A counterbalance spring in an extending table needs an anchor on its carriage, 2,400 a year. The carriage arm is a steel tube 20 mm wide, welded and then painted. The spring's open hook, of 1.8 mm wire with a 10.4 mm inside diameter, pulls at right angles to the anchor with up to 85 N, on a line 8.5 mm from the tube's inner face. It must not wander along the anchor as the spring swings. A moving bar passes 17.5 mm from that inner face, and a drawer slide sits 2 mm off the outer one.

The anchor is a plain pin, 8 mm in diameter and 35.5 mm long, held in both walls of the tube and welded. Its outer end is flush, clear of the slide. Its inner end stands 15.5 mm out, which leaves 2 mm to the moving bar.

A groove keeps the hook on its line. It is 3 mm wide for the 1.8 mm wire, cut down to 5 mm diameter and centred 28.5 mm from the outer end. The 8 mm head beyond it still passes through the 10.4 mm hook, so the spring can simply be hung on.

At the tube wall 85 N × 8.5 mm bends the pin with about 14 MPa, so S235 is ample, and it welds well. The pin is turned from bar, with 0.3 mm chamfers, and painted with the arm.

The part in CadQuery (millimetres):

```python
"""Spring pin."""

import cadquery as cq

TUBE = 20
FRAME_W = 520
RAIL_Y = (FRAME_W - TUBE) / 2
SLIDE_T = 19.5  # side space: the slide runs in 19.2 to 19.8, and the powder coat takes 0.16
RIVET_HEAD = 1
SHIM = 1  # under each moving rail: 0 to 2 as fitted, for the width and parallelism of the two weldments
SLIDE_Y = RAIL_Y - TUBE / 2 - RIVET_HEAD
CARRIAGE_W = 2 * (SLIDE_Y - SLIDE_T - SHIM - RIVET_HEAD)
ARM_Y = (CARRIAGE_W - TUBE) / 2
BOSS_OUT = 7
PIN_D = 8
PIN_L = 35.5
GROOVE_D = 5
GROOVE_W = 3
PIVOT_Y = ARM_Y - TUBE / 2 - BOSS_OUT
SPRING_Y = PIVOT_Y - 1.5
EDGE = 0.3
PIN_GROOVE = CARRIAGE_W / 2 - SPRING_Y
length = PIN_L
groove = PIN_GROOVE

pin = (
    cq.Workplane("XY")
    .circle(PIN_D / 2)
    .extrude(length)
    .faces("<Z or >Z")
    .edges()
    .chamfer(EDGE)
)

# takes the spring's hook
hook_groove = (
    cq.Workplane("XY")
    .workplane(offset=groove - GROOVE_W / 2)
    .circle(PIN_D / 2)
    .circle(GROOVE_D / 2)
    .extrude(GROOVE_W)
)

result = pin.cut(hook_groove)
```
